Inside a toy truck's cab a small motor stands upright on a bracket above a fan. The bracket's upper end needs steadying, and the fan's air, 1.8 l/s, has to rise past the motor. Design the level part that does this. x is from the truck's middle, y back from the front face, in mm.
- Side walls: inner faces at x ±34.5, each with a slot 8.3 × 2.2 at y 37.5, for a 2 × 6 screw.
- Sloping windscreen: reaches back to y 4.2 at this level. Cab back: front face at y 52.5.
- Bracket: tabs, 8 × 2.15 at most, come up at (±27.5, 22). Its neck, 28 wide, passes through at y 21 to 23.
- Motor: 20 × 15, centred at y 29. A cable-tie head reaches forward to y 16.6, and this part is lowered over it.
- 20,000 a year.

I make this a frame rather than a closed shelf: wood at the edges, one large opening in the middle. Laser-cut 2 mm plywood gives it in one pass.

The opening is 42 × 34 mm, centred on the motor. It clears the bracket's neck by 7 mm a side and the tie's head by 4.6 mm, so the shelf drops over the finished motor unit. Less the motor and the neck, about 1,100 mm² stay open, and the air rises at only 1.6 m/s.

The bracket's slots are 8.3 × 2.2 mm and keep 2.3 mm of wood to the opening.

The front edge stands at y 4.5, just clear of the windscreen, and the rear edge meets the cab back. An 8 mm tab on each side fills the wall's slot. It ends 0.3 mm below the outer face and is slit 1.3 mm wide, so the screw draws the walls together.

CAD program (OpenSCAD, mm):

```openscad
// Motor shelf. The upper shelf: it holds the cradle upright, and its opening leads the fan's air past the motor.

$fn = 96;

T = 2;
CORNER_R = 2.5;
TAB = 8;
TAB_UNDER = 0.3;           // the tab ends under the face, so that the head clamps the thinnest sheet too
TAB_LEAD = 0.6;            // its corners are cut off, to find the slot
SLOT_PLAY = 0.2;
END_PLAY = 0.3;
SLIT_W = 1.3;
SLIT_ROOM = 0.6;
LONG = 6;
INNER = 69;
CAB_Y = 52.5;
SHELF_TAB_Y = 37.5;
FAN_Y = 29;
CRADLE_IN = 6;
CRADLE_Y = FAN_Y - CRADLE_IN - T / 2;
ARCH_W = 45;
LEG_W = 10;
LEG_X = (ARCH_W + LEG_W) / 2;
MOTOR_SHELF_Y = 4.5;
DUCT_W = 42;
DUCT_L = 34;
eps = 0.01;

// A tab on the edge at x = 0, pointing along +x.
module tab(length = TAB, through = T) {
    tip = through - TAB_UNDER;
    half = length / 2;
    polygon([
        [-eps, -half], [tip - TAB_LEAD, -half], [tip, TAB_LEAD - half],
        [tip, half - TAB_LEAD], [tip - TAB_LEAD, half], [-eps, half]
    ]);
}

// The slit for a tab's screw, open at the tip.
module slit(screw = LONG, through = T) {
    translate([through - screw - SLIT_ROOM, -SLIT_W / 2])
        square([screw + SLIT_ROOM, SLIT_W]);
}

// A slot for a tab, lying along x.
module slot(length = TAB) {
    square([length + END_PLAY, T + SLOT_PLAY], center = true);
}

module rounded_rectangle(w, l, r) {
    offset(r = r) offset(delta = -r) square([w, l], center = true);
}

// Places its children on both side edges, pointing outwards.
module at_tabs() {
    translate([0, SHELF_TAB_Y])
        for (way = [0, 180])
            rotate(way) translate([INNER / 2, 0]) children();
}

linear_extrude(height = T)
    difference() {
        union() {
            translate([-INNER / 2, MOTOR_SHELF_Y])
                square([INNER, CAB_Y - MOTOR_SHELF_Y]);
            at_tabs() tab();
        }
        at_tabs() slit();
        translate([0, FAN_Y])
            rounded_rectangle(DUCT_W, DUCT_L, CORNER_R);
        for (x = [-LEG_X, LEG_X])
            translate([x, CRADLE_Y]) slot();
    }
```
